- Pushes and pulls a robot's elbow from a crank at the shoulder.
- Two parallel pivots, 600 mm apart, define the datum line.
- Each pivot has a roller bearing, 42 mm outside and 30 mm wide. Snap rings in its outer ring hold a member 20 mm thick between them.
- One end turns in a slot 34 mm wide, whose roof is 30 mm from the pivot.
- Beside that end the link swings through a notch 24 mm wide.
- Peak force 14.8 kN, pulling or pushing, many times a minute.
- Weld spatter; grease only inside the sealed bearings.
- 120 a year.

The snap rings fix the thickness at 20 mm, which also passes the 24 mm notch with 2 mm on each side. A flat bar is therefore enough. It is laser cut from S355 plate, and both seats are bored in one set-up, so that they come out parallel and 600 mm apart. Rolled plate can be a millimetre too thick, and the snap rings would then not enter their grooves. So the plate is ordered with no minus tolerance, and both its faces are milled to 20 mm thickness within 50 mm of each pivot, which includes the part that passes the notch.

The seats are 41.98 mm for a press fit. The eyes have a radius of 27 mm, which clears the slot's roof by 3 mm and leaves 6 mm of wall. This is the weakest section: 14.8 kN on 2 × 6 × 20 mm² gives 62 MPa.

The neck is 30 mm wide. In compression it could buckle across its thickness. With 20,000 mm⁴ over 600 mm that takes about 115 kN, nearly eight times the load. Between 265 and 515 mm from one pivot the bar is 42 mm wide.

The model, in build123d:

```python
"""Rear link."""

from collections import namedtuple
from math import acos, radians, sin, tan
from build123d import *

PITCH = {3: 0.5, 4: 0.7, 5: 0.8, 6: 1, 8: 1.25, 10: 1.5, 12: 1.75, 16: 2}
TAP_DRILL = {3: 2.5, 4: 3.3, 5: 4.2, 6: 5, 8: 6.8, 10: 8.5, 12: 10.2, 16: 14}
CLEARANCE = {3: 3.4, 4: 4.5, 5: 5.5, 6: 6.6, 8: 9, 10: 11, 12: 13.5, 16: 18}
COUNTERBORE = {4: 8, 5: 10, 6: 11, 8: 15, 10: 18, 12: 20, 16: 26}
WAYS = {"+X": (1, 0, 0), "-X": (-1, 0, 0), "+Y": (0, 1, 0), "-Y": (0, -1, 0), "+Z": (0, 0, 1), "-Z": (0, 0, -1)}
LEAD_IN = 0.5  # chamfer on seats, spigots and shaft ends
Holes = namedtuple("Holes", "kind way points d depth through sink")


def holes(kind, way, level, spots, d, depth, through=False, sink=0, frame=Location()):
    """Like holes in the face that looks `way` at `level`; spots are their two other coordinates.
    kind: "tap" or "clear" (d is the screw's size, sink the depth of its counterbore), "drill", "ream", "bore" (a seat) or "mill" (a recess)."""
    k = "XYZ".index(way[1])
    points = [(frame * Pos(*spot[:k], level, *spot[k:])).position for spot in spots]
    return Holes(kind, (frame * Pos(WAYS[way])).position - frame.position, points, d, depth, through or kind == "clear", sink)


ARM_L = 600
BEARINGS = {"32006": (30, 55, 17), "5004": (20, 42, 30), "7012": (60, 95, 18), "6807": (35, 47, 7), "6900": (10, 22, 6), "32022": (110, 170, 38)}
TIGHT = 0.02
PIN_D, LINK_BORE, CLEVIS_HALF = *BEARINGS["5004"][:2], BEARINGS["5004"][2] / 2
LINK_T, LINK_EYE_R, LINK_NECK, LINK_W, LINK_WIDE = 20, 27, 30, 42, (265, 515)
LINK_EYES = [(0, 0), (ARM_L, 0)]
LINK_SEATS = holes("bore", "+Z", LINK_T, LINK_EYES, LINK_BORE - TIGHT, LINK_T, True)


def outline(corners, plane=Plane.XY):
    """A face through the corners (u, v) or (u, v, radius)."""
    points, runs = [Vector(c[0], c[1]) for c in corners], []
    for k, (corner, p) in enumerate(zip(corners, points)):
        r = corner[2] if len(corner) > 2 else 0
        a, b = (points[k - 1] - p).normalized(), (points[(k + 1) % len(points)] - p).normalized()
        half = acos(max(-1, a.dot(b))) / 2
        runs.append([p + a * (r / tan(half)), p + (a + b).normalized() * (r / sin(half) - r), p + b * (r / tan(half))] if r else [p])
    edges = []
    for run, following in zip(runs, runs[1:] + runs[:1]):
        if len(run) == 3:
            edges.append(Edge.make_three_point_arc(*run))
        if (following[0] - run[-1]).length > 1e-6:
            edges.append(Edge.make_line(run[-1], following[0]))
    face = Face(Wire(edges))
    return plane * (face if face.normal_at().Z > 0 else -face)


def rod(r, way, start, end, at=(0, 0), draft=0):
    """A cylinder along an axis of the piece, from start to end; with draft it narrows toward its end, where it has the radius r."""
    k, length = "XYZ".index(way), abs(end - start)
    plane = Plane((*at[:k], start, *at[k:]), z_dir=Vector(WAYS["+" + way]) * (end - start))
    return Solid.make_cone(r + length * tan(radians(draft)), r, length, plane) if draft else Solid.make_cylinder(r, length, plane)


def mouths(table, lift=0):
    """The places of a table's holes, z pointing out, at the depth where a screw's head bears."""
    return [Plane(p + table.way * (lift - table.sink), z_dir=table.way).location for p in table.points]


def drill(*tables):
    """Cuts the holes of these tables into the part that is being built."""
    for t in tables:
        r, over = t.d / 2, 0.01 if t.kind in ("bore", "mill") else 1.5
        wall = [(r, over), (r, -t.depth)]
        if t.kind == "bore":
            wall = [(r + LEAD_IN + over, over), (r, -LEAD_IN), (r, -t.depth)]
        elif t.kind == "clear":
            r, wide = CLEARANCE[t.d] / 2, COUNTERBORE.get(t.d, 0) / 2
            wall = ([(wide, over), (wide, -t.sink), (r, -t.sink)] if t.sink else [(r, over)]) + [(r, -t.depth)]
        elif t.kind == "tap" and not t.through:
            core, floor = TAP_DRILL[t.d] / 2, -t.depth - 2 * PITCH[t.d]
            wall += [(core, -t.depth), (core, floor), (0, floor - core * tan(radians(20)))]
        closed = [(0, over), *wall] + ([(0, wall[-1][1])] if wall[-1][0] else [])
        tool = Solid.revolve(outline(closed, Plane.XZ), 360, Axis.Z)
        add([tool.moved(place) for place in mouths(t, t.sink)], mode=Mode.SUBTRACT)


(a, b), neck, wide = LINK_WIDE, LINK_NECK / 2, LINK_W / 2
edge = [(0, neck, 0), (a - 8, neck, 6), (a, wide, 3), (b, wide, 3), (b + 8, neck, 6), (ARM_L, neck, 0)]
with BuildPart() as part:
    extrude(outline(edge + [(x, -y, r) for x, y, r in edge[::-1]]), LINK_T)
    add([rod(LINK_EYE_R, "Z", 0, LINK_T, eye) for eye in LINK_EYES])
    drill(LINK_SEATS)

result = part.part
```
